This ring joins a race car's exhaust pipe to the turbine outlet and centres it there. Measured from the centre of its front face, the turbine side has a 135 mm flange and a 114 mm spigot with ring gasket, which together need a recess 3 mm deep; a 40° V-band clamp grips both flanges and takes a 7.5 mm rim on this one. On the other side, a tube of 100 mm outside and 95 mm inside diameter starts 12 mm behind the face, on the same axis, and must be joined gas-tight. Heat from that joint may shrink the ring by up to 0.4 mm on diameter. Gas at 815 °C and 0.7 bar pushes the joint apart with 720 N, and no step above 1 mm may face the flow. We need 1,500 a year.

The clamp and spigot set the front: 135 mm outside, a 7.5 mm rim, and a back sloped 20°, half the V-band's angle. The recess is 114.4 mm by 3 mm, so the spigot still enters after 0.4 mm of shrinkage.

I turn it from stainless steel 304 hollow bar, which stands the heat and wastes less metal than solid bar. Face, recess and rim are cut in one chucking to run true to each other.

The tube sits in a counterbore of 100.8 mm, 3 mm deep, and is fillet welded all round. The 108 mm neck leaves 3.6 mm of metal around the tube, thin enough to heat with it during welding. Total height is 15 mm.

The bore tapers from 97 mm at the recess floor to the tube's 95 mm, so no ledge faces the gas where they meet. With the tube fully off centre in its counterbore the step is 0.4 mm. The rim's front edge has a 0.5 mm chamfer.

The part in CadQuery (millimetres):

```python
"""Flange."""

import cadquery as cq
from math import radians, tan

TUBE_D = 100
ELBOW_WALL = 2.5  # wall of the tube that is welded in
FLANGE_D, FLANGE_H, RIM_H, BACK_SLOPE, NECK_D, EDGE_BREAK = 135, 15, 7.5, 20, 108, 0.5
SOCKET_D, SOCKET_DEPTH = TUBE_D + 0.8, 3
INLET_D, ELBOW_BORE = 97, TUBE_D - 2 * ELBOW_WALL  # the bore tapers from the one to the other
GASKET_D, GASKET_DEPTH = 114.4, 3  # seat of the turbine's 114 spigot and ring gasket, with room for the weld's shrinkage
SLOPE_TOP = RIM_H + (FLANGE_D - NECK_D) / 2 * tan(radians(BACK_SLOPE))

result = (
    cq.Workplane("XZ")
    .polyline([
        (INLET_D / 2, GASKET_DEPTH),
        (GASKET_D / 2, GASKET_DEPTH),
        (GASKET_D / 2, 0),
        (FLANGE_D / 2 - EDGE_BREAK, 0),
        (FLANGE_D / 2, EDGE_BREAK),
        (FLANGE_D / 2, RIM_H),
        (NECK_D / 2, SLOPE_TOP),
        (NECK_D / 2, FLANGE_H),
        (SOCKET_D / 2, FLANGE_H),
        (SOCKET_D / 2, FLANGE_H - SOCKET_DEPTH),
        (ELBOW_BORE / 2, FLANGE_H - SOCKET_DEPTH),
    ])
    .close()
    .revolve(360, (0, 0, 0), (0, 1, 0))
)
```
